- Holds the motor of a camera lift and takes the worm's forward thrust.
- Datum: the motor's face is y 0, y runs backward; x 0 is the centre line; the mounting floor is z 36.
- Motor axis at z 68.5. Motor 28 mm across, boss 16 × 2, four M3 holes on radius 11 at 45°.
- Behind it, a flanged bush (10 outside, 4.5 long under a flange of 15 × 1) takes the worm's thrust on its flange; the motor's shaft passes through it freely. The worm's shoulder runs at y 9.1.
- The floor has M4 threads at x ±17, y 4, and 3 mm dowels at x ±12, y −4.
- The lift's clutch slips at 22 N m on a wheel of 22.5 mm pitch radius.
- Room: x ±23, but ±14.5 above z 70; top below z 83.
- Dry, sealed space. 150 a year.

Thrust decides this bracket. When the clutch slips, the worm pushes forward with 22 / 0.0225 = 980 N, 32.5 mm above the floor. That is a tipping moment of 32 N m.

A bare 8 mm upright would tip about its front edge, only 4 mm ahead of the screws, and load each with 4 kN. A heel reaching 8 mm further forward makes that lever 12 mm and the load about 1.3 kN each. The heel also holds the dowels, which keep the worm in line.

It is milled from 6061 aluminium: stiff, light and quick to cut in small numbers. The worm's shoulder and the bush's flange set the upright at 8 mm. The motor's boss has a seat 2.4 deep in the front, and the bush is pressed in from the back on the same axis.

The feet are 42 mm wide and 11.5 high. Above them the upright narrows to 26 mm to stay inside the room.

The part in FreeCAD (millimetres):

```python
"""Lift bracket."""

import math
import FreeCAD as App
import Part
from FreeCAD import Vector

UP, DOWN, BACK, FRONT = Vector(0, 0, 1), Vector(0, 0, -1), Vector(0, 1, 0), Vector(0, -1, 0)
SIDES = (1, -1)
CLEARANCE = {2: 2.2, 2.5: 2.7, 3: 3.4, 4: 4.5, 5: 5.5}  # ISO 273 holes
LEAD_IN = 0.3


def polar(r, degrees):
    return r * math.cos(math.radians(degrees)), r * math.sin(math.radians(degrees))


def circle_of(r, count, start=0):
    return [polar(r, start + 360 * k / count) for k in range(count)]


ROOM_FLOOR = 36
DOWEL = (3, 8)
DOWEL_SLIP = 0.03
BUSH_OD = 10
MOTOR_BOSS_D, MOTOR_SCREW, MOTOR_HOLES = 16, 3, circle_of(11, 4, 45)
MOTOR_BOSS = 2
LIFT_Z = 99
WORM_MODULE, WORM_D, WORM_TEETH = 1.25, 16, 36  # a single-start worm and its wheel
WORM_Z = LIFT_Z - (WORM_D + WORM_MODULE * WORM_TEETH) / 2
BRACKET_T, STAND_HALF, STAND_TOP, FOOT_HALF, FOOT_TOP, FOOT_SCREW, HEEL = 8, 13, 81.5, 21, 47.5, 17, 8
STAND_ROUND = 5
STAND_DOWEL = 12


def drilled(d, depth, normal, points):
    return [Part.makeCylinder(d / 2, depth, p, -normal) for p in points]


def fitted(d, depth, normal, points):
    """Reamed or bored, with a lead-in."""
    r = d / 2
    return [
        Part.makeCone(r + LEAD_IN, r, LEAD_IN, p, -normal).fuse(
            Part.makeCylinder(r, depth - LEAD_IN, p - normal * LEAD_IN, -normal))
        for p in points
    ]


def dowel_holes(points):
    """In a piece that stands on the body's floor."""
    return fitted(DOWEL[0] + DOWEL_SLIP, 4.5, DOWN, [Vector(x, y, ROOM_FLOOR) for x, y in points])


def motor_screw_holes(thickness):
    return drilled(CLEARANCE[MOTOR_SCREW], thickness, FRONT, [Vector(u, 0, WORM_Z + v) for u, v in MOTOR_HOLES])


BOSS_SEAT = MOTOR_BOSS + 0.4


def foot_holes(thickness):
    return drilled(CLEARANCE[4], FOOT_TOP - ROOM_FLOOR, DOWN,
                   [Vector(s * FOOT_SCREW, thickness / 2, ROOM_FLOOR) for s in SIDES])


holes = (
    fitted(MOTOR_BOSS_D, BOSS_SEAT, FRONT, [Vector(0, 0, WORM_Z)])
    + motor_screw_holes(BRACKET_T)
    + fitted(BUSH_OD, BRACKET_T - BOSS_SEAT, BACK, [Vector(0, BRACKET_T, WORM_Z)])
    + foot_holes(BRACKET_T)
    + dowel_holes([(s * STAND_DOWEL, -HEEL / 2) for s in SIDES])
)

stand = Part.makeBox(2 * STAND_HALF, BRACKET_T, STAND_TOP - FOOT_TOP, Vector(-STAND_HALF, 0, FOOT_TOP))
corners = [
    e for e in stand.Edges
    if abs(e.CenterOfMass.z - STAND_TOP) < 1e-4 and abs(abs(e.CenterOfMass.x) - STAND_HALF) < 1e-4
]
stand = stand.makeFillet(STAND_ROUND, corners)
foot = Part.makeBox(2 * FOOT_HALF, HEEL + BRACKET_T, FOOT_TOP - ROOM_FLOOR, Vector(-FOOT_HALF, -HEEL, ROOM_FLOOR))

piece = foot.fuse(stand).removeSplitter()
for hole in holes:
    piece = piece.cut(hole)

result = piece.removeSplitter()
Part.show(result)
```
